A wall cabinet for a steamy bathroom needs a top board that closes it and passes the sides' 300 N proof load to a rail at the rear. Borders 9 mm thick are glued beneath along the front and both ends; from the middle of the cabinet's front plane their outline runs 315 mm to each side, 15 mm forward and 127 mm back to the wall. Through the borders come four cam bolts with 6 mm threads reaching 15 mm above the borders' underside, at 292.5 mm either side and 26 and 90 mm back; two 4 mm rail screws reaching 17 mm, at 257 mm and 114 mm back; and two 2.9 mm catch screws reaching 14 mm, at 21 mm and 24.5 mm back. The upper face is in view and gets wet, and we build 20,000 cabinets a year.

Water stands on this face, so nothing may break through it. All eight holes are blind and come from below.

I choose 12 mm moisture-resistant MDF, sawn to 630 x 142 mm to match the borders' outline. The longest screws enter the board by 17 - 9 = 8 mm, and their pilots are 8.5 mm deep, which leaves 3.5 mm of board above. A 9 mm board would leave only 0.5 mm.

The cam bolts bite 6 mm here and 9 mm in the border, so the glued pair holds their full thread. The pilots are 4.5 mm for the bolts, 2.8 mm for the rail screws and 2 mm for the catch. Each bolt carries about 75 N of the proof load if they share it evenly. The board is painted except where the borders are glued, because glue holds on bare MDF and not on paint.

The model, in FreeCAD:

```python
"""Top."""

import FreeCAD as App
import Part
from FreeCAD import Vector

BODY_W = 600
BODY_D = 127
BOARD_T, SIDE_T = 12, 15
OVERHANG = 15  # alike at both ends of top and bottom, and at the top's front
BORDER_T = 9
WIDTH, TOP_D = BODY_W + 2 * OVERHANG, BODY_D + OVERHANG
SIDE_X = (BODY_W - SIDE_T) / 2
SMALL_PILOT = 2
LARGE_PILOT = 2.8
CATCH_SCREW_L = 16
PILOT_SPARE = 0.5  # a pilot hole is so much deeper than its screw
PITCH = 32
DOWEL_Y = 58  # a screwdriver on the rear cam clears the hanging rail
FIXING_Y = (DOWEL_Y - PITCH, DOWEL_Y + PITCH)
BOLT_PILOT = 4.5
BOLT_THREAD_L = 15
REBATE_D = 4
HANGER_T = 18
HANGER_SCREW_X = 257
HANGER_BITE = 17
BACK_Y = BODY_D - REBATE_D
HANGER_Y = BACK_Y - HANGER_T / 2
DOOR_T = 15
STRIKE_T = 1.5
CATCH_D = 14
CATCH_FLANGE_T = 2
CATCH_SCREW_X = 21
POLE_PROUD = 1
CATCH_Y = DOOR_T + STRIKE_T + POLE_PROUD + CATCH_D / 2
BOLT_PILOT_DEPTH = BOLT_THREAD_L - BORDER_T + PILOT_SPARE
HANGER_PILOT_DEPTH = HANGER_BITE - BORDER_T + PILOT_SPARE
CATCH_PILOT_DEPTH = CATCH_SCREW_L - CATCH_FLANGE_T - BORDER_T + PILOT_SPARE
HANDS = (-1, 1)


top = Part.makeBox(WIDTH, TOP_D, BOARD_T, Vector(-WIDTH / 2, -OVERHANG, 0))

pilots = []
for s in HANDS:
    for y in FIXING_Y:
        pilots.append(Part.makeCylinder(BOLT_PILOT / 2, BOLT_PILOT_DEPTH, Vector(s * SIDE_X, y, 0)))
    pilots.append(Part.makeCylinder(LARGE_PILOT / 2, HANGER_PILOT_DEPTH, Vector(s * HANGER_SCREW_X, HANGER_Y, 0)))
    pilots.append(Part.makeCylinder(SMALL_PILOT / 2, CATCH_PILOT_DEPTH, Vector(s * CATCH_SCREW_X, CATCH_Y, 0)))

top = top.cut(pilots)

result = top
Part.show(result)
```
